Close the open front of a lifting column. Datum: middle of the column's lower front edge. The column is 158 mm wide and 1,160 mm high, with a 116 mm wide mouth between two lips. The lips have M4 threads 65 mm either side of centre, at heights 89, 144, 290, 580 and 870.

Two upright blades, 5 mm thick (one of them 6 mm at its cable guards), pass through the front 40 mm either side of centre and travel between heights 259 and 903. They are joined to each other both inside and outside the column, and are already in place when your part goes on from above. Fingers must stay out.

A stiffening bar behind the centreline takes M4 screws at 290, 580 and 870. A battery box in front needs two M4 threads at ±24, height 144, and a 26 mm cable way at height 136. Light knocks only; wiped daily. Sixty a year.

The blades are joined on both sides of the front, so a sheet with closed slots could never be fitted. The slots therefore run out at the lower edge, and the sheet slides down over the blades.

Each slot is 8 mm wide. That leaves 1.5 mm beside a blade and 1 mm beside the guards, and keeps fingers out. Its top is at 967, 64 mm above the highest blade.

This leaves a 72 mm strip between the slots that hangs from the top only. Three holes fix it to the stiffening bar, and two clinch nuts at ±24 let the battery box hold its lower end.

I laser-cut it from 2 mm 5052, which bends well, and fold a flange down each side. The flanges stiffen the edges and reach 14 mm back round the column, with 0.3 mm of play a side. Hand-side edges are broken on the router before painting.

CAD program (build123d, mm):

```python
"""Column front."""

import math
from build123d import *

LEFT, RIGHT = SIDES = (-1, 1)
BASE_TOP = 210
FOOT_T = 8
COLUMN_W = 158
COLUMN_H = 1160
FRONT_T, FRONT_FLANGE, SLOT_Y, SLOT_W, SLOT_TOP = 2, 14, 40, 8, 967
FRONT_ROWS, FRONT_Y = (290, 580, 870), 65
BOX_LEAD_Z, BOX_LEAD_D = 136, 26
BOX_Z = 112
BOX_SCREWS = [(s * FRONT_Y, z) for s in SIDES for z in (195, 250)]
STRIP_SCREWS = [(s * 24, 250) for s in SIDES]  # they hold the lower end of the strip between the column's slots
CLEARANCE = {3: 3.4, 4: 4.5, 5: 5.5, 6: 6.6, 8: 9}
CLINCH_HOLE = {4: 5.4, 5: 6.4}
X = Vector(1, 0, 0)
Z = Vector(0, 0, 1)
ON_BASE = (Align.CENTER, Align.CENTER, Align.MIN)
CUT = Mode.SUBTRACT


def facing(point, way):
    return Plane(point, z_dir=way).location


def block(x0, x1, y0, y1, z0, z1, mode=Mode.ADD):
    with Locations(((x0 + x1) / 2, (y0 + y1) / 2, (z0 + z1) / 2)):
        Box(abs(x1 - x0), abs(y1 - y0), abs(z1 - z0), mode=mode)


def pegs(points, way, d, length, mode=Mode.ADD):
    with Locations(*[facing(p, way) for p in points]):
        Cylinder(d / 2, length, align=ON_BASE, mode=mode)


def holes(points, way, d, depth):
    pegs(points, way, d, depth, CUT)


def outline(points, radius=0):
    """A closed outline with rounded corners; a third number in a point is its own radius."""
    with BuildSketch(mode=Mode.PRIVATE) as sketch:
        with BuildLine():
            Polyline(*[p[:2] for p in points], close=True)
        make_face()
        for p in points:
            if r := (p[2] if len(p) > 2 else radius):
                fillet(sketch.vertices().sort_by_distance((*p[:2], 0))[0], r)
    return sketch.sketch


def rounded(x0, x1, y0, y1, radius):
    return outline([(x0, y0), (x1, y0), (x1, y1), (x0, y1)], radius)


def raise_up(sketch, start, end, plane=Plane.XY, mode=Mode.ADD):
    extrude(plane.offset(start) * sketch, end - start, dir=plane.z_dir, mode=mode)


class Strip:
    """Sheet of thickness t, bent along a path in the plane's XY. radius is that of the middle of the sheet; span is its
    extent along the plane's normal. Both are one for all, or a list: radius by corner, span by point."""

    def __init__(self, path, radius, t, span, plane=Plane.XY):
        self.t, self.plane = t, plane
        self.spans = span if isinstance(span, list) else [span] * len(path)
        path = [Vector(p) for p in path]
        radii = radius if isinstance(radius, list) else [radius] * (len(path) - 2)
        self.bends, ends = [], [path[0]]
        for a, b, c, r in zip(path, path[1:], path[2:], radii):
            before, after = (b - a).normalized(), (c - b).normalized()
            angle = math.atan2(before.cross(after).Z, before.dot(after))
            back = r * math.tan(abs(angle) / 2)
            ends += [b - before * back, b + after * back]
            self.bends.append((ends[-2] + Z.cross(before) * math.copysign(r, angle), r, math.degrees(angle)))
        ends.append(path[-1])
        self.flats = list(zip(ends[::2], ends[1::2]))

    def face(self, k):
        """The middle plane of flat k: x along the path, y along the span."""
        a, b = self.flats[k]
        return Plane(self.plane.location * Plane(a, x_dir=b - a, z_dir=(b - a).cross(Z)).location)

    def form(self):
        for k, (a, b) in enumerate(self.flats):
            (low, high), (low2, high2), length = self.spans[k], self.spans[k + 1], (b - a).length
            raise_up(outline([(0, low), (length, low2), (length, high2), (0, high)]), -self.t / 2, self.t / 2, self.face(k))
            if k < len(self.bends):
                centre, _, angle = self.bends[k]
                across = self.plane.location * Plane(b, x_dir=Z.cross(b - a), z_dir=b - a).location
                axis = Axis(self.plane.from_local_coords(centre), self.plane.z_dir * math.copysign(1, angle))
                revolve(across * rounded(-self.t / 2, self.t / 2, low2, high2, 0), axis, abs(angle))

    def corners(self, part, end):
        """The two edges across the thickness at the start (0) or the end (-1)."""
        spots = [self.plane.from_local_coords(self.flats[end][end] + Z * z) for z in self.spans[end]]
        return [min(part.edges(), key=lambda e: (e.center() - spot).length) for spot in spots]


FRONT_SCREWS = [(s * FRONT_Y, z) for s in SIDES for z in FRONT_ROWS]
BOX_ON_COLUMN, STRIP_NUTS = ([(y, z + BOX_Z - BASE_TOP - FOOT_T) for y, z in spots] for spots in (BOX_SCREWS, STRIP_SCREWS))
FRONT_SIDE = COLUMN_W / 2 + 0.3 + FRONT_T / 2
COLUMN_FRONT = Strip([(FRONT_FLANGE, -FRONT_SIDE), (-FRONT_T / 2, -FRONT_SIDE), (-FRONT_T / 2, FRONT_SIDE), (FRONT_FLANGE, FRONT_SIDE)], 1.5 * FRONT_T, FRONT_T, (0, COLUMN_H))

with BuildPart() as part:
    COLUMN_FRONT.form()
    for s in SIDES:  # the slots are open below, so that the sheet slides down over the blades
        block(-FRONT_T, 0, s * SLOT_Y - SLOT_W / 2, s * SLOT_Y + SLOT_W / 2, 0, SLOT_TOP, CUT)
    holes([(0, y, z) for y, z in FRONT_SCREWS + BOX_ON_COLUMN + [(0, z) for z in FRONT_ROWS]], -X, CLEARANCE[4], FRONT_T)
    holes([(0, y, z) for y, z in STRIP_NUTS], -X, CLINCH_HOLE[4], FRONT_T)
    holes([(0, 0, BOX_LEAD_Z)], -X, BOX_LEAD_D, FRONT_T)

result = part.part
```
